The hollow cast column of a take-out robot has a 30 mm round core hole in its machined top face. Please close it, so that dust, oil mist and dropped screws stay out of the wiring inside.

Take the hole's centre as datum. Two tapped M4 holes lie 23 mm to the left and right of it. The flat top reaches about 46 mm to the front, 48 mm to the rear and 40 mm to each side, with rounded corners. Nothing stands on the cover and it carries no load, but fitters may lean a tool on it. It sits at eye level on the finished machine and must come off with one key. Quantity: 300 a year.

A flat plate is enough, because the column's top is already machined. I laser-cut it from 3 mm S235, which needs no bend or rib over a 30 mm hole and won't dent under a tool. At 300 a year a press tool would not pay.

The plate is 60 × 64 mm with 5 mm corners, so it stays inside the column's top all round. It overlaps the hole by 5 mm in front, 25 behind and 17 at each side; the hole sits off its middle. Two 4.5 mm clearance holes, 46 mm apart, suit the M4 threads; their centres lie 9 mm from the side edges. The edges are tumbled, then the plate is powder-coated black, since it is in plain view.

CAD program (CadQuery, mm):

```python
"""Head cover. The core hole's centre is at x = 130, y = 0; x runs to the rear, and z = 0 is the column's top face."""

import cadquery as cq

CLEAR = {3: 3.4, 4: 4.5, 5: 5.5, 6: 6.6, 8: 9, 10: 11, 16: 17.5}  # ISO 273, medium


def grid(first, second):
    return [(a, b) for a in first for b in second]


CORE_HOLE_X = 130
HEAD_COVER, HEAD_COVER_T, HEAD_COVER_SCREWS = ((110, 170), (-32, 32)), 3, grid([CORE_HOLE_X], (-23, 23))


def panel(first, second, thickness, radius):
    return (
        cq.Workplane("XY")
        .box(first[1] - first[0], second[1] - second[0], thickness, centered=False)
        .translate((first[0], second[0], 0))
        .edges("|Z")
        .fillet(radius)
    )


screw_holes = cq.Workplane("XY").pushPoints(HEAD_COVER_SCREWS).circle(CLEAR[4] / 2).extrude(HEAD_COVER_T)
cover = panel(*HEAD_COVER, HEAD_COVER_T, 5).cut(screw_holes)

result = cover
```
